A quarter-turn catch holds a quadcopter's lift-out battery down. Datum: its pivot on top of a fixed seat, z up, battery toward -y; mm.

- Pivot: screw with a shoulder 5 x 3 and a head 9 x 2.5. A 5 x 1.5 O-ring under the catch gives friction.
- Seat: 17 radius, cut off straight at y = -9.8 for the battery, whose lid begins at y = -11. Its stop lug fills the corner beyond x = -7, y = -7 and is 4.5 high; it must stop the catch both shut and open.
- Battery lid: a round recess of 21.5 radius about the pivot, 1 below the seat. A rubber buffer, 8 across, stands 1.4 above the seat at (1, -16.5). Shut, the catch presses it flush.
- Open, the battery lifts straight out.
- A sprung 5 mm ball at (0, 12), rising 0.7, should mark both positions.
- Lifting the aircraft by the battery's handle puts 88 N upward on the catch.
- Fingers only, in rain. 150 yearly.

A straight bar, 42 x 14 x 5.5 mm, does the job. One end lies over the lid, and the other props on the seat when the battery pulls upward. Half its width equals the lug's 7 mm, so the same lug stops it shut and open.

Lifting gives 88 N x 16.5 mm = 1,450 N mm at the pivot. Beside the screw head's recess only 2 x 2.3 mm of width is left, so the stress is about 63 MPa, which is easy for 7075-T6.

The leading edge has a 30° ramp, 2.5 mm high at the bar's side. It rides up the buffer's 1.4 mm and squeezes it as the bar turns. A web 3 mm thick and 16 mm in radius runs over the ball, with conical dimples a quarter turn apart. A 9 mm recess underneath takes the O-ring.

It is milled from both sides, tumbled for the fingers and painted, with its bearing faces masked. No end mill can cut a sharp upright inner corner, so the web has a 2.1 mm fillet at both places where it meets the bar: at the bar's side, and at its rounded end near (7, 14.4). A 4 mm cutter fits both.

The model, in build123d:

```python
"""Battery latch. A quarter-turn bar: one end lies over the battery's lid, and the other props it on the seat. Its web runs on the detent's ball."""

from math import radians, tan
from build123d import *

LATCH_REACH = 21
TURN_W = 14
TURN_T = 5.5
TURN_PIVOT = (5, 3)
TURN_HEAD = (9, 2.5)
TURN_GROOVE = (9, 1.2)
TURN_RAMP_H, TURN_RAMP_ANGLE, TURN_RAMP_FROM = 2.5, 30, -11
TURN_RAMP_APEX = (-TURN_W / 2 - 1, TURN_RAMP_H + tan(radians(TURN_RAMP_ANGLE)))  # 1 beside the bar
DETENT_R = 12
DIMPLE_D = 3.5
TURN_WEB = (16, 3)
ON_BASE = (Align.CENTER, Align.CENTER, Align.MIN)


def plane_y(y):
    """Sketch plane at y: u is x, v is z, and it looks toward -y."""
    return Plane.XZ.offset(-y)


with BuildPart() as latch:
    with BuildSketch():
        SlotOverall(2 * LATCH_REACH, TURN_W, rotation=90)
    extrude(amount=TURN_T)
    with BuildSketch() as web:
        Circle(TURN_WEB[0])
        with Locations((0, -DIMPLE_D)):
            Rectangle(2 * LATCH_REACH, 2 * LATCH_REACH, align=(Align.MIN, Align.MIN), mode=Mode.INTERSECT)
        SlotOverall(2 * LATCH_REACH, TURN_W, rotation=90)
        # both inner corners between web and bar, for a 4 mm end mill
        fillet([web.vertices().sort_by_distance((TURN_W / 2, y))[0] for y in (-DIMPLE_D, TURN_WEB[0])], 2.1)
    extrude(amount=TURN_WEB[1])
    with Locations((0, 0, TURN_T)):
        CounterBoreHole(TURN_PIVOT[0] / 2 + 0.05, TURN_HEAD[0] / 2 + 0.2, TURN_T - TURN_PIVOT[1] + 0.05)
    Cylinder(TURN_GROOVE[0] / 2, TURN_GROOVE[1], align=ON_BASE, mode=Mode.SUBTRACT)  # for the friction ring
    with Locations((0, DETENT_R), (DETENT_R, 0)):
        Cone(DIMPLE_D / 2, 0, DIMPLE_D / 2, align=ON_BASE, mode=Mode.SUBTRACT)
    (x, height), run = TURN_RAMP_APEX, TURN_RAMP_APEX[1] / tan(radians(TURN_RAMP_ANGLE))
    with BuildSketch(plane_y(TURN_RAMP_FROM)):
        Polygon((x, 0), (x + run, 0), (x, height), align=None)
    extrude(amount=LATCH_REACH, mode=Mode.SUBTRACT)
    with Locations((x, TURN_RAMP_FROM)):
        Cone(run, 0, height, align=ON_BASE, mode=Mode.SUBTRACT)  # the ramp's run-out

result = latch.part
```
